A drone's load rack has two parallel lattice plates, 221 mm apart between inner faces, each held near both ends. When the aircraft brakes, the payload makes the inner parts of both plates lean over together, square to their faces. A brace on each side of the rack must stop this against about 100 N. Each plate offers it two 4.1 mm holes, 257 mm apart; seen along the plates' normal, these lie at (108, -300) and (328, -167). A 210 mm canister lies below, centred at (215, -388). Outdoor use, 240 a year.

When both plates lean together, the rectangle between the four rivet points becomes a parallelogram. Two diagonals stop that, one of them always in tension.

Both are cut as one cross from 2 mm sheet, with bars 8 mm wide. A diagonal stands at 0.6 to the force, so it carries 100 / 0.6 = 167 N, or 10 MPa in 16 mm². The neck between bar and tab also bends: 133 N x 14 mm on 2 x 14² / 6 is 29 MPa. The tab is stressed most, as the diagonal pulls its foot off the plate 11 mm from the rivet, whose hole leaves 9.9 mm of the width: 100 N x 11 mm on 9.9 x 2² / 6 is 167 MPa. 5052-H32 yields near 190 MPa, so it holds.

Four tabs, 14 mm wide, are bent up to lie flat on the plates. 5052-H32 takes the 2 mm inside radius without cracking, and laser and brake need no tool of their own. The rivet holes are 4.1 mm and lie 12 mm above the sheet's outer face, clear of the bend. The tabs point toward the canister and the cross lies on the far side of the rivets, so the bars keep away from it.

CAD program (CadQuery, mm):

```python
"""Rack brace. It keeps the two plates from swaying fore and aft together.

The origin is the middle of the cross, on the sheet's outer face. x runs along the plates, from the rivets at (108, -300)
toward those at (328, -167); y is square to the plates, and z points to the canister's side, so the part is drawn upside down.
"""

from math import atan2, degrees, dist, hypot
import cadquery as cq

RIVET_HOLE = 4.1
SIDES = (1, -1)
QUADRANTS = [(1, -1), (-1, -1), (1, 1), (-1, 1)]
DECK_BEND_R = 2
RACK_Y = 112
RACK_T = 3
SPACER_L = 2 * RACK_Y - RACK_T
BRACE_ENDS, BRACE_T, BRACE_BAR, BRACE_TAB, BRACE_EYE = [(108, -300), (328, -167)], 2, 8, 14, 12  # a cross between the plates on each side
BRACE_L = dist(*BRACE_ENDS)


def brace_plan(reach, height):
    """The cross in the flat, with four tabs that reach so far from its middle line."""
    knee = SPACER_L / 2 - BRACE_TAB
    root = knee - BRACE_BAR
    plan = (
        cq.Workplane("XY")
        .pushPoints([(a * BRACE_L / 2, b * (root + reach) / 2) for a, b in QUADRANTS])
        .rect(BRACE_TAB, reach - root)
        .extrude(height)
        .edges("|Z")
        .filter(lambda e: abs(e.Center().y) < knee)
        .fillet(4)
    )
    length = 2 * hypot(BRACE_L / 2, knee) + BRACE_BAR
    for s in SIDES:
        angle = degrees(atan2(s * knee, BRACE_L / 2))
        plan = plan.union(cq.Workplane("XY").slot2D(length, BRACE_BAR, angle).extrude(height))
    return plan


y, top = SPACER_L / 2, BRACE_EYE + BRACE_TAB / 2

inside = (
    cq.Workplane("XY", origin=(0, 0, BRACE_T))
    .box(2 * BRACE_L, 2 * (y - BRACE_T), top, centered=(True, True, False))
    .edges("|X and <Z")
    .fillet(DECK_BEND_R)
)
channel = (
    cq.Workplane("XY")
    .box(2 * BRACE_L, SPACER_L, top, centered=(True, True, False))
    .edges("|X and <Z")
    .fillet(DECK_BEND_R + BRACE_T)
    .cut(inside)
)
rivets = (
    cq.Workplane("XZ")
    .pushPoints([(s * BRACE_L / 2, BRACE_EYE) for s in SIDES])
    .circle(RIVET_HOLE / 2)
    .extrude(y, both=True)
)

result = channel.intersect(brace_plan(y + 1, top)).cut(rivets)
```
